- Job: outer housing of a 30 A panel receptacle; carries the cord's pull to the panel.
- Datum: flange front and axis; angles anticlockwise from the front.
- Panel: 57.2 mm hole; three #8 screws on a 67.8 mm circle, first at 103°.
- Inside: a contact carrier, 50.8 mm across at the front and 52.4 mm from depth 12.
- At depth 51.2 it must stop the carrier's two 7.6 mm bosses (radius 21, at 90° and 270°) and a retainer's 50.8 mm rim. The retainer's 45.2 mm cap and five 8.4 mm wire towers pass on: four at radius 18.6 (31.6°, then every 90°), one at radius 5.2, 124°. Rim and cap are notched round the bosses' axes, 10.4 mm across.
- Two #6 screws, heads 6.9 × 2.5 mm, seat at depth 53.7.
- A screwdriver reaches screws at depth 43, at 45°, 135°, 180°, 225° and 315°.
- Must key carrier and retainer at 0°.
- Pull 180 N; dry, -40 to 75 °C; 50,000 a year.

The casing has to pass the hole, hold two inner pieces and leave five screws in reach. Flame-rated nylon, injection moulded, does this in one tough, insulating piece.

The sleeve is 56.6 mm across, 0.3 mm clear of the hole a side, with a 1.7 mm wall and 0.6° of draft. The flange is 77.7 mm wide and 2 mm thick, with low pads round its 4.4 mm holes.

A 2.5 mm floor gives the seat at depth 51.2. It is open for the cap and towers, and two 10 mm lugs remain for the screws. The bosses press on the lugs opposite the screw heads, so the preload does not bend them. The rim runs on to 57 mm, 0.8 mm past the heads.

The window walls lie so that two side cores, drawn left and right, form all five openings. A rib inside at 0° makes the key; a groove outside it keeps its wall even.

CAD program (FreeCAD, mm):

```python
"""Casing."""

from math import cos, radians, sin, tan
import FreeCAD as App
import Part
from FreeCAD import Vector

DRAFT = 0.6
PLAY = 0.2
ROOT_R = 0.5
FIELD_DEEP = 0.2
SLOPE = tan(radians(DRAFT))
FLANGE_D, FLANGE_T, FLANGE_EDGE = 77.7, 2, 1
SLEEVE_D, BORE_D, BORE_EDGE, CASING_L, REAR_EDGE = 56.6, 53.2, 1.5, 57, 0.8
MOUNT_PCD, MOUNT_D, MOUNT_ANGLE, PAD_D, PAD_H = 67.8, 4.4, 103, 7.8, 0.2
NAME_FIELD = (33, 37, 21, 67)  # inner and outer radius, first and last angle
WINDOW_ANGLES, WINDOW_FRONT, FLOOR = (29, 60), 36.5, 51.2
GROOVE_D, GROOVE_AT, GROOVE_FRONT = 3.2, 27.9, 40
FLOOR_T, OPENING_D, LUG_D, BODY_HOLE, GROUND_WINDOW = 2.5, 45.6, 10, 3.9, 8.4
CASING_T = (SLEEVE_D - BORE_D) / 2
BODY_SCREW_R = 21
ROOM_R = 23.4
POLES, GROUND_ANGLE = {"W": 45, "X": 315, "Y": 225, "Z": 135}, 180
PLATE_R = 22.2
PLATE_T = 2
GROUND_PLATE_R = 7
WIRE_GAP = 4.2
WIRE_SIDE = -4.3
TOWER_D = 8.4
BODY_SCREWS = [(0, BODY_SCREW_R), (0, -BODY_SCREW_R)]
TERMINALS = [*[(angle, PLATE_R) for angle in POLES.values()], (GROUND_ANGLE, GROUND_PLATE_R)]
AXIS = Vector(0, 0, 1)
WIRES = [
    App.Rotation(AXIS, angle).multVec(Vector(r - PLATE_T - WIRE_GAP / 2, WIRE_SIDE, 0))
    for angle, r in TERMINALS
]


def at(depth, x=0, y=0):
    """The point at that depth."""
    return Vector(x, y, -depth)


def polar(r, angle):
    return Vector(r * cos(radians(angle)), r * sin(radians(angle)), 0)


def sleeve_r(depth):
    return SLEEVE_D / 2 - (depth - FLANGE_T) * SLOPE


def bore_r(depth):
    return BORE_D / 2 - depth * SLOPE


def drafted(r, start, end, x=0):
    """A round peg between two depths, narrowing from start to end."""
    length = abs(end - start)
    direction = AXIS if end < start else -AXIS
    return Part.makeCone(r, r - length * SLOPE, length, at(start, x), direction)


def sector(inner, outer, first, last):
    """A piece of a ring."""
    middle = (first + last) / 2
    a, b = polar(inner, first), polar(outer, first)
    c, d = polar(outer, last), polar(inner, last)
    return Part.Face(Part.Wire([
        Part.LineSegment(a, b).toShape(),
        Part.Arc(b, polar(outer, middle), c).toShape(),
        Part.LineSegment(c, d).toShape(),
        Part.Arc(d, polar(inner, middle), a).toShape(),
    ]))


def windows():
    """The screwdriver's openings, one at each terminal; their walls let two side cores draw along x."""
    low, high = (polar(sleeve_r(FLOOR), angle) for angle in WINDOW_ANGLES)
    step = polar(CASING_T, POLES["W"])
    far = FLANGE_D / 2
    height = FLOOR - WINDOW_FRONT
    outline = Part.makePolygon([
        at(FLOOR, high.x, low.y),
        at(FLOOR, far, low.y),
        at(FLOOR, far, high.y + step.y),
        at(FLOOR, high.x + step.x, high.y + step.y),
        at(FLOOR, high.x - 2 * step.x, high.y - 2 * step.y),
        at(FLOOR, high.x, low.y),
    ])
    openings = [Part.Face(outline).extrude(Vector(0, 0, height))]
    openings += [opening.mirror(Vector(), Vector(0, 1, 0)) for opening in openings]
    openings += [opening.mirror(Vector(), Vector(1, 0, 0)) for opening in openings]
    # the ground's window
    ground = Part.makeBox(far - ROOM_R, GROUND_WINDOW, height, at(FLOOR, ROOM_R, -GROUND_WINDOW / 2))
    ground.rotate(Vector(), AXIS, GROUND_ANGLE)
    return openings + [ground]


rear = FLOOR + FLOOR_T
wall = Part.makePolygon([
    Vector(x, 0, z)
    for x, z in (
        (BORE_D / 2, 0),
        (bore_r(FLOOR), -FLOOR),
        (0, -FLOOR),
        (0, -rear),
        (bore_r(FLOOR), -rear),
        (bore_r(FLOOR) + PLAY / 2, -CASING_L),
        (sleeve_r(CASING_L), -CASING_L),
        (SLEEVE_D / 2, -FLANGE_T),
        (FLANGE_D / 2, -FLANGE_T),
        (FLANGE_D / 2, 0),
        (BORE_D / 2, 0),
    )
])
casing = Part.Face(wall).revolve(Vector(), AXIS, 360)
for (x, z), radius in (
    ((BORE_D / 2, 0), BORE_EDGE),
    ((FLANGE_D / 2, 0), FLANGE_EDGE),
    ((sleeve_r(CASING_L), -CASING_L), REAR_EDGE),
    ((SLEEVE_D / 2, -FLANGE_T), ROOT_R),
    ((bore_r(FLOOR), -FLOOR), ROOT_R),
    ((bore_r(FLOOR), -rear), ROOT_R),
):
    corner = Vector(x, 0, z)
    edges = [
        edge
        for edge in casing.Edges
        if len(edge.Vertexes) == 1 and edge.Vertexes[0].Point.distanceToPoint(corner) < 0.001
    ]
    casing = casing.makeFillet(radius, edges)

# Groove, and the rib behind it, which keys the casing to carrier and retainer
for end in (GROOVE_FRONT - CASING_T, CASING_L):
    rib = drafted(GROOVE_D / 2 + CASING_T, rear, end, GROOVE_AT)
    rib = rib.common(drafted(sleeve_r(CASING_L) - REAR_EDGE, rear, end))
    casing = casing.fuse(rib).removeSplitter()
casing = casing.cut(drafted(GROOVE_D / 2, CASING_L, GROOVE_FRONT, GROOVE_AT))

# Floor: open for the retainer, with two lugs for the body screws
opening = Part.makeCylinder(OPENING_D / 2, FLOOR_T, at(rear))
opening = opening.multiFuse([
    Part.makeCylinder(TOWER_D / 2 + PLAY, FLOOR_T, at(rear, wire.x, wire.y)) for wire in WIRES
])
for x, y in BODY_SCREWS:
    opening = opening.cut(Part.makeCylinder(LUG_D / 2, FLOOR_T, at(rear, x, y)))
casing = casing.cut(opening)
for x, y in BODY_SCREWS:
    casing = casing.cut(Part.makeCylinder(BODY_HOLE / 2, FLOOR_T, at(rear, x, y)))
for window in windows():
    casing = casing.cut(window)

# Flange: name field, and three holes in low pads
casing = casing.cut(sector(*NAME_FIELD).extrude(Vector(0, 0, -FIELD_DEEP)))
for i in range(3):
    mount = polar(MOUNT_PCD / 2, MOUNT_ANGLE + i * 120)
    casing = casing.fuse(Part.makeCone(PAD_D / 2, PAD_D / 2 - PAD_H, PAD_H, mount))
    casing = casing.cut(
        Part.makeCylinder(MOUNT_D / 2, 4 * FLANGE_T, at(2 * FLANGE_T, mount.x, mount.y))
    )

result = casing.removeSplitter()
Part.show(result)
```
